A toothed belt drive lies open on the flat side of a robot's forearm and needs a cover. Positions are from the wrist axis on that face, x forward.

- At x 0: a gearbox flange, 107 mm across, with screw heads up to 13 mm out.
- At x −165: a motor plate, 96 mm along x and 66 across, with screw heads up to 10 mm out. It shifts by 1.5 mm either way.
- Pulleys of 42 mm at both places. Both shafts end 30 mm out.
- M4 threads in the face at (−227, 0), (−107, ±45) and (−42, ±53).
- The arm works among steel sheets, whose corners can strike it. Oil mist, IP54; sealed with liquid gasket.
- It comes off to tension or change the belt.
- Needed: 300 a year.

Sheet corners would cut a thin plastic shell, so I cast the cover in aluminium with 4 mm walls. Sand casting suits 300 a year, and the simple hollow draws straight out of the mould, with 3° of draft. Round the screw notches the walls are 3.6 mm and the draft is 1.5°.

From above, the cover follows the drive: 302 mm long, about 94 mm across at the motor's end and 128 round the gearbox, with rounded ends. Both shafts stand out equally far, so it is equally deep throughout. The outside is 37 mm from the face and the inside 33, which clears the shaft ends by 3.

At each of the five M4 screws the side wall is notched inward, so the head bears 12 mm above the forearm and a 20 mm screw is long enough. The rear notch still clears the motor plate.

The rim is cast with 3 mm of stock and faced flat, which the liquid gasket needs. Then the cover is drilled and painted.

The model, in FreeCAD:

```python
"""Belt cover, in its place on the forearm. The origin lies on the wrist axis, 62 mm inside the face that the cover sits on; x is forward, z runs across the face, and the cover stands out towards -y."""

import math
import FreeCAD as App
import Part
from FreeCAD import Vector

STOCK = 3
DRAFT = 1.5
CLEARANCE = 4.5
COUNTERBORE = 8

COVER_WALL = 4
CHEEK_Y = 62
BELT_COVER_ROWS = [(-238, 47, 40), (-150, 51, 40), (-50, 61, 40), (64, 64, 40)]
BELT_COVER_SCREWS = [(-227, 0), (-107, 45), (-107, -45), (-42, 53), (-42, -53)]
GRIP = 12
SINK = 3
FULLNESS = 5

# The cover is built with the screw heads' plane at z = 0, standing up towards +z.
RIM = -GRIP - STOCK


def section(x, half, high, mid, slope):
    """The outline across X at x: half wide to each side at height mid, and high above it. The sides lean in from mid by slope, the draft."""
    lean = min(slope * high, 0.6 * half)
    fine = []
    for k in range(401):
        t = k * math.pi / 400
        rise = abs(math.sin(t)) ** (2 / FULLNESS) if 0 < k < 400 else 0
        across = math.copysign(abs(math.cos(t)) ** (2 / FULLNESS), math.cos(t))
        fine.append(Vector(x, (half - lean * rise) * across, mid + high * rise))
    run = [0]
    for a, b in zip(fine, fine[1:]):
        run.append(run[-1] + (b - a).Length)

    # Thirteen points at equal steps along the outline
    points, i = [fine[0]], 0
    for k in range(1, 12):
        s = run[-1] * k / 12
        while run[i + 1] <= s:
            i += 1
        points.append(fine[i] + (fine[i + 1] - fine[i]) * ((s - run[i]) / (run[i + 1] - run[i])))
    points.append(fine[-1])

    # Poles of the cubic spline through the points, with its end tangents along the draft
    reach = run[-1] / 36
    first = points[0] + Vector(0, -lean, high).normalize() * reach
    last = points[-1] + Vector(0, lean, high).normalize() * reach
    poles = [points[0], first, *points[1:-1], last, points[-1]]
    for _ in range(50):
        for k in range(1, 12):
            before = 1 / 4 if k == 1 else 1 / 6
            after = 1 / 4 if k == 11 else 1 / 6
            poles[k + 1] = (points[k] - poles[k] * before - poles[k + 2] * after) * (1 / (1 - before - after))
    curve = Part.BSplineCurve()
    curve.buildFromPolesMultsKnots(poles, [4] + [1] * 11 + [4], [float(k) for k in range(13)], False, 3)
    return Part.Wire([curve.toShape(), Part.LineSegment(points[-1], points[0]).toShape()])


def rounded(row, depth):
    """Rows that close the end over depth: a barrel about z, which narrows at its tip, for draft."""
    x, half, deep = row
    return [(x + depth * (1 - math.sqrt(1 - f * f)), half * f, deep * (1 - (1 - f) ** 4 * 1.3))
            for f in (0.12, 0.2, 0.3, 0.4, 0.5, 0.6, 0.7, 0.8, 0.87, 0.93, 0.97, 0.99, 1)]


def even(rows):
    """Rows at even steps, on curves that pass through the given ones and never overshoot them: a loft through uneven sections bulges."""
    steps = [math.hypot(b[0] - a[0], max(abs(b[1] - a[1]), abs(b[2] - a[2]))) for a, b in zip(rows, rows[1:])]
    rates = [[(v - u) / h for u, v in zip(a, b)] for a, b, h in zip(rows, rows[1:], steps)]
    slopes = [rates[0], *([2 * p * q / (p + q) if p * q > 0 else 0 for p, q in zip(a, b)] for a, b in zip(rates, rates[1:])), rates[-1]]
    out, count = [], min(max(round(sum(steps) / 15), 20), 40)
    for i in range(count):
        s, k = i * sum(steps) / (count - 1), 0
        while k < len(steps) - 1 and s > steps[k]:
            s, k = s - steps[k], k + 1
        t, h = s / steps[k], steps[k]
        out.append([(1 + 2 * t) * (1 - t) ** 2 * a + t * (1 - t) ** 2 * h * p + t * t * (3 - 2 * t) * b + t * t * (t - 1) * h * q
                    for a, b, p, q in zip(rows[k], rows[k + 1], slopes[k], slopes[k + 1])])
    return out


def body(rows, wall=0):
    """A smooth solid along X through rows (x, half width, height), with round ends. With wall: the room inside, which reaches 1 past the rim."""
    def slope(k, i):
        a, b = rows[max(k - 1, 0)], rows[min(k + 1, len(rows) - 1)]
        return (b[i] - a[i]) / (b[0] - a[0])

    start, end = rows[0][1] - wall, rows[-1][1] - wall
    inner = [(r[0], *(r[i] - wall * math.hypot(1, slope(k, i)) for i in (1, 2))) for k, r in enumerate(rows)]
    head = rounded((inner[0][0] + wall, *inner[0][1:]), start)
    tail = rounded((inner[-1][0] - wall, *inner[-1][1:]), -end)
    laid = even(head + inner[1:-1] + tail[::-1])

    past = 1 if wall else 0
    wires = []
    for k, (x, half, deep) in enumerate(laid):
        a, b = laid[max(k - 1, 0)], laid[min(k + 1, len(laid) - 1)]
        steep = min(math.hypot(1, abs(b[1] - a[1]) / (b[0] - a[0])), 4)
        wires.append(section(x, half, deep + past, RIM - past, math.tan(math.radians(2 * DRAFT)) * steep))
    return Part.makeLoft(wires, True, False, False, 8)


def slot(r, z):
    """A slot's outline at height z, from the origin 30 along x."""
    a, b = Vector(0, r, z), Vector(0, -r, z)
    c, d = Vector(30, -r, z), Vector(30, r, z)
    return Part.Wire([
        Part.Arc(a, Vector(-r, 0, z), b).toShape(),
        Part.LineSegment(b, c).toShape(),
        Part.Arc(c, Vector(30 + r, 0, z), d).toShape(),
        Part.LineSegment(d, a).toShape(),
    ])


def notches(points, spine, half, start, lean):
    """A U-shaped prism at each screw, open away from the cover's middle line, which runs along the spine."""
    tools = []
    for u, v in points:
        outward = math.degrees(math.atan2(v, u - min(max(u, spine[0]), spine[1])))
        top = half + 90 * math.tan(math.radians(lean))
        notch = Part.makeLoft([slot(half, start), slot(top, start + 90)], True, True)
        notch.Placement = App.Placement(Vector(u, v, 0), App.Rotation(Vector(0, 0, 1), outward))
        tools.append(notch)
    return tools


def clearance(points):
    """The holes that the screws pass through, with their counterbores."""
    tools = []
    for u, v in points:
        tools.append(Part.makeCylinder(COUNTERBORE / 2, SINK, Vector(u, v, 0)))
        tools.append(Part.makeCylinder(CLEARANCE / 2, GRIP + 0.5 + SINK, Vector(u, v, -GRIP - 0.5)))
    return tools


def cut(shape, tools):
    for tool in tools:
        shape = shape.cut(tool)
    return shape


# A cover's skin, notched for its screws, and its hollow, less the wall round each notch
spine = (BELT_COVER_ROWS[0][0] + BELT_COVER_ROWS[0][1], 0)
half = COUNTERBORE / 2 + 1.5
skin = cut(body(BELT_COVER_ROWS), notches(BELT_COVER_SCREWS, spine, half, SINK - 1, DRAFT))
room = cut(body(BELT_COVER_ROWS, COVER_WALL), notches(BELT_COVER_SCREWS, spine, half + COVER_WALL - 1, -GRIP - 10, DRAFT))

# The stock over the machined face
skim = Part.makeBox(600, 200, 2.5 * STOCK, Vector(-300, -100, -GRIP - 2.5 * STOCK))

cover = cut(skin, [room, skim, *clearance(BELT_COVER_SCREWS)])
cover.Placement = App.Placement(Vector(0, -CHEEK_Y - GRIP, 0), App.Rotation(Vector(1, 0, 0), 90))

result = cover
Part.show(result)
```
